This part joins a small electric motor to a magnetically driven pump on a spraying drone, and houses the magnet cup that spins between them.

The datum is the pump's flange, 50 mm square, with four screws for 2.9 mm threads at 19.5 mm each way from the axis. The motor's face stands 36.5 mm from it. The motor is 42 mm across, weighs about 210 g, and has a 14 by 2 mm pilot and M3 threads 12.5 mm either side of the axis. The cup is 38 mm across from 1.5 to 26.5 mm, then has a 12 mm hub up to 32.5 mm. It is fixed by a set screw at 29.5 mm, which has to be reached from the side. Torque peaks at 0.2 N m, and a hard landing brings 3 g. The outside gets sprayed. 20,000 a year.

At 3 g the motor weighs only about 6 N, so stiffness and true alignment matter more than strength. Glass-filled PA6 gives both, and a closed can shape moulds with a straight pull.

A 3 mm square flange matches the pump's. From it rises a round tube, 46.4 mm outside and 41.6 mm inside. Both surfaces taper by 1 degree toward the motor, so the wall stays at 2.45 mm. At the back of the cup the clearance is still 1.3 mm all round. The tube also leaves the four flange screws' heads free outside it.

The far end is a 2.5 mm wall with a 14.2 mm hole for the motor's pilot. The two motor screws go in from the inside, before the cup, and their heads sit beside its hub. A 4 mm hole drilled in the tube's side, at 29.5 mm, lets a key reach the cup's set screw. Drilling it saves a side core in the mould. Left open, the hole would let spray in to the steel cup and its magnets, and on one of the drone's two pumps it faces up and couldn't drain. So a dab of silicone sealant closes it once the set screw is tight, and cures for a day before the pump is used. It is a neutral-curing kind, as the acid from the common kind would corrode the cup. The dab fills the wall but doesn't bulge inside, since the cup's back spins only 1 mm from the hole's edge along the axis.

The part in build123d (millimetres):

```python
"""Pump adapter. z runs from the pump toward the motor; the datum, the pump's flange, lies at z = 19.5."""

from math import radians, tan
from build123d import *

DRAFT = 1  # degrees, on castings and mouldings
CLEAR = {3: 3.4, 4: 4.5, 5: 5.5}  # ISO 273 medium
SIDES = (1, -1)
HEAD_SCREW_Y = 24
SPINNER_SCREW_Y = 10
VOLUTE_D = 50
PUMP_BOLT = 19.5
BARRIER_TOP = 19.5
ADAPTER_FLANGE = 22.5
ADAPTER_TOP = 56
PUMP_MOTOR_SCREW = 12.5
CUP_SCREW_Z = 49


def paired(spots):
    return [(side * x, y) for x, y in spots for side in SIDES]


def corners(x, y):
    return paired([(x, y), (x, -y)])


def point(place, x=0, y=0, z=0):
    return [round(v, 4) for v in (place * Pos(x, y, z)).position]


def way(place, x=0, y=0, z=0):
    return [round(v, 6) for v in ((place * Pos(x, y, z)).position - place.position).normalized()]


TO_X = Rot(0, 90, 0)
HEAD_SPOTS, SPINNER_SPOTS, PUMP_MOTOR_SPOTS = ([(0, side * y) for side in SIDES] for y in (HEAD_SCREW_Y, SPINNER_SCREW_Y, PUMP_MOTOR_SCREW))


def plan(points, radius=0):
    with BuildSketch(mode=Mode.PRIVATE) as sketch:
        Polygon(*points, align=None)
        if radius:
            fillet(sketch.vertices(), radius)
    return sketch.sketch


def oblong(x0, x1, y0, y1, radius=0):
    return plan([(x0, y0), (x1, y0), (x1, y1), (x0, y1)], radius)


def centred(half_x, half_y, radius=0):
    return oblong(-half_x, half_x, -half_y, half_y, radius)


def prism(sketch, z0, z1, draft=DRAFT, edge=0):
    """The sketch at z0, narrowing by its draft to z1, where its edge may be rounded."""
    with BuildPart(mode=Mode.PRIVATE) as body:
        extrude(sketch, abs(z1 - z0), taper=draft)
        if edge:
            fillet(body.faces().sort_by(Axis.Z)[-1].edges(), edge)
    return Pos(0, 0, z0) * (body.part if z1 > z0 else body.part.mirror(Plane.XY))


def pad(sketch, z0, z1, draft=DRAFT, edge=0, on=Pos(), mode=Mode.ADD):
    add(on * prism(sketch, z0, z1, draft, edge), mode=mode)


def cones(spots, d, z0, z1, draft=DRAFT, on=Pos()):
    """Round pins, d across at z0 and narrowing to z1; a negative draft widens them."""
    height, planes = abs(z1 - z0), [Plane((x, y, z0), (3, 1, 0), (0, 0, z1 - z0)) for x, y in spots]
    if draft:
        return [on * Solid.make_cone(d / 2, d / 2 - height * tan(radians(draft)), height, plane) for plane in planes]
    return [on * Solid.make_cylinder(d / 2, height, plane) for plane in planes]


def boss(spots, d, z0, z1, draft=DRAFT, on=Pos()):
    add(cones(spots, d, z0, z1, draft, on))


def core(spots, d, z0, z1, draft=DRAFT, on=Pos()):
    add(cones(spots, d, z0, z1, draft, on), mode=Mode.SUBTRACT)


def lathed(profile):
    """A solid of revolution about z through points of diameter and z."""
    return Solid.revolve((Plane.XZ * plan([(d / 2, z) for d, z in profile])).face(), 360, Axis.Z)


def drilled(place, d, depth, skip=0, **more):
    """A hole down the place's z, from skip under its origin."""
    return dict(at=point(place, z=-skip), along=way(place, z=-1), d=d, depth=depth, **more)


def drill(holes):
    for hole in holes:
        d, depth = hole.get("ream", hole["d"]), hole["depth"]
        thread = [(hole["tap"], 0), (hole["tap"], hole["tap_depth"]), (d, hole["tap_depth"])] if "tap" in hole else [(d, 0)]
        yield Plane(hole["at"], z_dir=hole["along"]).location * lathed([(0, 0), *thread, (d, depth), (0, depth + 0.3 * d)])


def holes(listed):
    add(list(drill(listed)), mode=Mode.SUBTRACT)


AXIS = [(0, 0)]
PUMP_SPOTS = corners(PUMP_BOLT, PUMP_BOLT)
ADAPTER_HOLE = [drilled(Pos(VOLUTE_D / 2, 0, CUP_SCREW_Z) * TO_X, 4, 6)]  # for the set screw's key; then shut with neutral-curing silicone, flush inside
cast = False

with BuildPart() as adapter:
    pad(centred(VOLUTE_D / 2, VOLUTE_D / 2, 7), BARRIER_TOP, ADAPTER_FLANGE)
    boss(AXIS, 46.4, ADAPTER_FLANGE, ADAPTER_TOP)
    core(AXIS, 41.6, BARRIER_TOP, ADAPTER_TOP - 2.5)
    core(AXIS, 14.2, ADAPTER_TOP, ADAPTER_TOP - 2.5)
    core(PUMP_MOTOR_SPOTS, CLEAR[3], ADAPTER_TOP, ADAPTER_TOP - 2.5)
    core(PUMP_SPOTS, 3.3, ADAPTER_FLANGE, BARRIER_TOP)
    if not cast:
        holes(ADAPTER_HOLE)

result = adapter.part
```
